When a factory vehicle's sprung bumper is struck at an angle, it must not shift far sideways. One of these parts stands on each side of the vehicle and limits that shift over the last part of the stroke.

- Datum: vehicle centre x 0, front plate's face y 0 with forward negative, ground z 0.
- The front plate has two M5 threads on each side, at x 240, z 101 and 117.
- A flat leg on the bumper travels past on the inboard side. Its outer face is at x 217, it is 32 mm high about z 109, and it may shift outwards by 2 to 4 mm before it is stopped.
- That leg's tip starts at y −60 and ends on the front plate, 60 mm further back.
- At full stroke the flange beside that leg comes back to y −37, and its two screw heads, between x 226 and 236, to y −32.
- Side load: 100 N at the free end.
- 80 a year. Left and right should be one part.

The bumper's leg needs a flat face beside it, so I use a plain angle of 3 mm S235, laser cut, folded once and powder coated.

The standing leg's inner face is at x 220, 3 mm from the moving leg. It reaches 35 mm forward. That leaves 2 mm to the bumper's flange at full stroke, and the two legs overlap over the last 35 mm of travel. It is 32 mm high, to match the face that it stops.

With 100 N at its tip, 32 mm from the foot, the leg sees 3,200 / (32 x 3²/6) = 67 MPa.

The foot points outboard, clear of the moving leg, and has two 5.5 mm holes, 20 mm from the standing face. They lie evenly about the middle of the height, so the same bracket turned over fits the other side.

The model, in FreeCAD:

```python
"""Guide bracket.

x = 0 is the standing leg's inner face, 220 from the vehicle's centre, and x runs outboard.
y = 0 lies on the front plate, and y runs forward, against the vehicle's y.
z = 0 is the middle of the height, 109 above the ground.
"""

import math

import FreeCAD as App
import Part
from FreeCAD import Vector

CLEAR = {3: 3.4, 4: 4.5, 5: 5.5, 6: 6.6, 8: 9, 10: 11}
BRACKET_T = 3
BRACKET_H = 32
GUIDE_LEG = 35
BRACKET_SCREWS = (-8, 8)
GUIDE_SCREW = 20


def folded(leg, foot, t, r, z):
    """Section of a folded sheet: the outer faces run along x = 0 and y = 0, r is the inside radius."""
    c = t + r  # centre of the bend, and its outside radius
    outer_mid = c - c * math.sqrt(0.5)
    inner_mid = c - r * math.sqrt(0.5)
    edges = [
        Part.LineSegment(Vector(0, leg, z), Vector(0, c, z)),
        Part.Arc(Vector(0, c, z), Vector(outer_mid, outer_mid, z), Vector(c, 0, z)),
        Part.LineSegment(Vector(c, 0, z), Vector(foot, 0, z)),
        Part.LineSegment(Vector(foot, 0, z), Vector(foot, t, z)),
        Part.LineSegment(Vector(foot, t, z), Vector(c, t, z)),
        Part.Arc(Vector(c, t, z), Vector(inner_mid, inner_mid, z), Vector(t, c, z)),
        Part.LineSegment(Vector(t, c, z), Vector(t, leg, z)),
        Part.LineSegment(Vector(t, leg, z), Vector(0, leg, z)),
    ]
    return Part.Face(Part.Wire([e.toShape() for e in edges]))


leg = GUIDE_LEG
screw = GUIDE_SCREW

part = folded(leg, screw + 12, BRACKET_T, BRACKET_T, -BRACKET_H / 2).extrude(Vector(0, 0, BRACKET_H))
for z in BRACKET_SCREWS:
    part = part.cut(Part.makeCylinder(CLEAR[5] / 2, BRACKET_T, Vector(screw, 0, z), Vector(0, 1, 0)))

result = part
Part.show(result)
```
